- Guides a robot's battery onto its connector, as students push it in from the back.
- Datum: top of the floor plate, middle of the robot, at the battery's front end.
- Battery: 132 mm wide, 96 long, 114 high, 2.2 kg; its underside lies 3 up. A sprung catch on either side is 16 high, 8 long and 1.1 proud, 64 back and 60 up.
- Connector: 30 x 12, centred 41 up, enters from the front. Its flange ends 3 ahead of the battery; two M3 button heads stand on it, 13 above and below the centre.
- Floor: four M3 threads, 14 back and 48 to either side, and 72 back and 31.5 to either side.
- Frame: 164 between its sides; back panel 80 behind the datum. The battery passes through the panel's opening, which is 134.4 wide and starts 2.5 up.
- Load: 65 N from the battery at a 3 g landing. Thumb screws on the battery back up the catches.
- 300 a year.

A blind connector needs the battery to arrive straight, so the tray is a box, open behind and on top, that leaves the battery 0.3 mm at each side. It is 76 mm high, enough to guide the pack and to reach past the catches.

The load is small: 65 N spread over the floor. That makes plastic the right choice, and nylon slides well. At 300 a year I print it from PA12 powder, which needs no tool and no draft, so the walls can be parallel and 3 mm thick all over.

The catches snap into a window of 8.9 x 17 mm in each side wall. The front wall has an opening for the connector and two 7 mm holes over its screw heads. The floor screws are countersunk 0.5 mm below the surface, so the battery never scrapes on them. A larger window in each side saves powder.

Two fits allow for powder printing, which holds about 0.3 mm. The connector's opening is 31 x 13 mm, which leaves 0.5 mm all round, and the catch windows reach 0.7 mm behind the catches once the battery meets the front wall. With only 0.2 mm at either, a tray might not pass over the connector, or might not latch.

The mouth has a lead-in. The tray's floor stands 0.5 mm above the lower edge of the panel's opening, and its side walls 0.9 mm inside that opening's sides, so the battery's front edge would butt against square ends. The inner edges of floor and walls therefore have a 1.5 mm chamfer at the back, which starts 1 mm below the opening's edge and 0.6 mm outside its sides.

CAD program (build123d, mm):

```python
"""Battery tray. Guides the battery onto its socket; its catches snap into the two windows, and hold it until its thumb screws are in.
The brief's datum lies at (0, -4, 741) here; y runs to the back, and z up."""

import math
from build123d import *

LEFT, RIGHT = 1, -1
SIDES = {LEFT: "left", RIGHT: "right"}
CLEAR = {2: 2.4, 2.5: 2.9, 3: 3.4, 4: 4.5, 5: 5.5, 6: 6.6, 8: 9.0}
SINK = 2.24  # head of ISO 10642 over its thread
SPOT_FACE = 7  # over a countersunk M3
FRAME_BACK = 76
FLOOR_Z = 733
FLOOR = 8
BATTERY, BATTERY_Y, TRAY = (132, 96, 114), -4, 3
TRAY_SINK = 0.5  # keeps the screws' heads off the battery
TRAY_LEAD = 1.5  # chamfer round the mouth, which starts outside the panel's opening
TRAY_SCREWS = [(side * x, y) for side in SIDES for x, y in ((48, 10), (31.5, 68))]
SOCKET_SCREWS = 26
POWER_Z = 782
CUT = Mode.SUBTRACT


def side_at(x):
    """Sketches in (y, z)."""
    return Plane.YZ.offset(x)


def front_at(y):
    """Sketches in (x, z); its normal points forward."""
    return Plane.XZ.offset(-y)


def level(z):
    return Plane.XY.offset(z)


def corners_of(w, h):
    return [(x * w / 2, y * h / 2) for x, y in ((-1, -1), (1, -1), (1, 1), (-1, 1))]


def spots(plane, points, flip=False):
    """Places on a plane, for holes and screws, which run against its normal (flip: along it)."""
    return [plane.location * Pos(*p) * Rot(180 * flip, 0, 0) for p in points]


def closed(runs):
    """A face from points and three-point arcs, joined by lines."""
    edges = [Edge.make_three_point_arc(*r) for r in runs if len(r) == 3]
    edges += [Edge.make_line(a[-1], b[0]) for a, b in zip(runs, runs[1:] + runs[:1]) if (a[-1] - b[0]).length > 1e-6]
    face = Face(Wire(edges))
    return face if face.normal_at().Z > 0 else -face


def outline(*corners):
    """A polygon; a third number rounds that corner."""
    points, runs = [Vector(c[0], c[1]) for c in corners], []
    for k, (corner, p) in enumerate(zip(corners, points)):
        if len(corner) == 2:
            runs.append([p])
            continue
        a, b = (points[k - 1] - p).normalized(), (points[(k + 1) % len(points)] - p).normalized()
        r, half = corner[2], math.acos(a.dot(b)) / 2
        runs.append([p + a * (r / math.tan(half)), p + (a + b).normalized() * (r / math.sin(half) - r), p + b * (r / math.tan(half))])
    return closed(runs)


def oblong(w, h, r=0, x=0, y=0):
    return outline(*[(x + u, y + v, r) if r else (x + u, y + v) for u, v in corners_of(w, h)])


def pad(plane, sketch, amount, mode=Mode.ADD):
    """Extrudes a sketch, or several, from a plane."""
    faces = [plane * s for s in (sketch if isinstance(sketch, list) else [sketch])]
    return extrude(faces, amount=amount, dir=plane.z_dir, mode=mode)


def turned(*profile, at=(Location(),), mode=Mode.ADD):
    """Revolves a profile of (r, z) about the z axis of each place."""
    solid = revolve(Plane.XZ * outline(*profile), Axis.Z, mode=Mode.PRIVATE).solid()
    copies = [solid.moved(place) for place in at]
    if mode != Mode.PRIVATE:
        add(copies, mode=mode)
    return copies[0]


def tube(inner, outer, z0, z1, **how):
    return turned((inner / 2, z0), (outer / 2, z0), (outer / 2, z1), (inner / 2, z1), **how)


def drilled(places, d, depth):
    tube(0, d, 0, -depth, at=places, mode=CUT)


def countersunk(places, m, grip):
    r, big = CLEAR[m] / 2, SINK * m / 2
    turned((0, 0), (big, 0), (r, r - big), (r, -grip), (0, -grip), at=places, mode=CUT)


FLOOR_TOP = FLOOR_Z + FLOOR
BATTERY_Z = FLOOR_TOP + TRAY + BATTERY[2] / 2
SOCKET_POINTS = [(0, POWER_Z + side * SOCKET_SCREWS / 2) for side in SIDES]
CATCH_Y, CATCH = 60, (8, 16)

w, length = BATTERY[0] + 0.6, FRAME_BACK - BATTERY_Y + TRAY - 0.5
with BuildPart() as piece:
    pad(level(FLOOR_TOP), oblong(w + 2 * TRAY, length, y=BATTERY_Y - TRAY + length / 2), 76)
    pad(level(FLOOR_TOP + TRAY), oblong(w, length, y=BATTERY_Y + length / 2), 76, CUT)
    loft([front_at(BATTERY_Y - TRAY + length - TRAY_LEAD + grow) * oblong(w + 2 * grow, BATTERY[2] + 2 * grow, y=BATTERY_Z) for grow in (0, TRAY_LEAD)], ruled=True, mode=CUT)
    pad(side_at(-80), [oblong(CATCH[0] + 0.9, CATCH[1] + 1, x=CATCH_Y + 0.25, y=BATTERY_Z), oblong(36, 44, 6, x=24, y=FLOOR_TOP + 38)], 160, CUT)
    pad(front_at(BATTERY_Y), oblong(31, 13, y=POWER_Z), TRAY, CUT)
    drilled(spots(front_at(BATTERY_Y - TRAY), SOCKET_POINTS), SPOT_FACE, TRAY)
    countersunk(spots(level(FLOOR_TOP + TRAY - TRAY_SINK), TRAY_SCREWS), 3, TRAY)
    drilled(spots(level(FLOOR_TOP + TRAY), TRAY_SCREWS), SPOT_FACE, TRAY_SINK)

result = piece.part
```
